This part closes each end of a robot track's welded bed and stops a runaway carriage. Heights are from the floor, widths from the bed's centreline. Four beams end on it: two of 80 × 120 mm, centred 340 out, from 110 to 230 high; two of 50 × 140 mm, centred 422 out, from 150 to 290. Two shock absorbers with 64 mm bodies sit 275 out at 307 high. Each pushes outward with 24 kN and has a 120 × 76 mm flange with four M10 screws at 96 × 52 mm. At the end of travel a cable chain's loop passes through, 120 mm wide, centred 30 to one side, from 68 to 288 high. The deck's top is at 350. A sheet-metal cap fits over the end, its side walls 1,102 mm apart, each held by two M5 screws at 130 and 300 high. Make 120 a year.

Everything here lies in one plane, so the part is a 15 mm S355 plate, laser cut, 1,102 mm wide and from 85 to 350 mm high.

The absorbers sit higher than the inner beams, so their push bends the plate over the beam's top edge, 77 mm lower. Taking the strip from window to outer beam, 227 mm wide, 24 kN × 77 mm gives about 217 MPa. That is an estimate to be tested, since the strip does not load evenly.

The chain passes a window 340 mm wide, open below, with its top 316 mm above the floor and 20 mm corner radii. It is centred although the chain is not, so one plate fits both ends.

The absorbers' flanges lie on the outside, on M10 threads through the plate, and can be changed once the cap is off. The cap's sides screw into M5 threads in the plate's end edges.

The part in CadQuery (millimetres):

```python
"""End plate, drawn lying flat: x is the width from the bed's centreline, y the height above the floor, and z runs outward from the beams' ends."""

import cadquery as cq

PITCH = {5: 0.8}


def span(size):
    return -size / 2, size / 2


def grid(xs, ys):
    return [(x, y) for x in xs for y in ys]


def core_size(size):
    return round(size - PITCH[size] - 0.01, 1)


SOLE_Z = 85
DECK_TOP = 350
END_T, END_W = 15, 1102
END_WINDOW = (170, 316)  # half width and top; the chain's loop runs into it at the end of the stroke
CAP_SCREW_Z = (130, 300)
BUMPER_D = 64
BUMPER_Y = 275
BUMPER_Z = 307
BUMPER_AT, BUMPER_SCREWS = grid(span(2 * BUMPER_Y), [BUMPER_Z]), grid(span(96), span(52))


def tapped(body, plane, points, size, depth):
    """Blind threads; each has its core hole three pitches deeper."""
    return (
        body.copyWorkplane(cq.Workplane(plane))
        .pushPoints(points)
        .hole(size, depth)
        .pushPoints(points)
        .hole(core_size(size), depth + 3 * PITCH[size])
    )


END_PLATE = [
    (-END_W / 2, SOLE_Z),
    (-END_WINDOW[0], SOLE_Z),
    (-END_WINDOW[0], END_WINDOW[1]),
    END_WINDOW,
    (END_WINDOW[0], SOLE_Z),
    (END_W / 2, SOLE_Z),
    (END_W / 2, DECK_TOP),
    (-END_W / 2, DECK_TOP),
]

# the plate, with the window's upper corners rounded
end = (
    cq.Workplane("XY")
    .polyline(END_PLATE)
    .close()
    .extrude(END_T)
    .edges("|Z")
    .edges(
        cq.selectors.BoxSelector(
            (-END_WINDOW[0] - 1, END_WINDOW[1] - 1, 0),
            (END_WINDOW[0] + 1, END_WINDOW[1] + 1, END_T),
        )
    )
    .fillet(20)
)

# the bumpers' openings and their screws
end = (
    end.faces(">Z")
    .workplane(origin=(0, 0, END_T))
    .pushPoints([(y + dy, z + dz) for y, z in BUMPER_AT for dy, dz in BUMPER_SCREWS])
    .hole(10)
    .pushPoints(BUMPER_AT)
    .hole(BUMPER_D + 2)
)

# the cap screws' threads in the two ends
for s in (-1, 1):
    side = cq.Plane(origin=(s * END_W / 2, 0, END_T / 2), xDir=(0, 1, 0), normal=(s, 0, 0))
    end = tapped(end, side, grid(CAP_SCREW_Z, [0]), 5, 14)

result = end
```
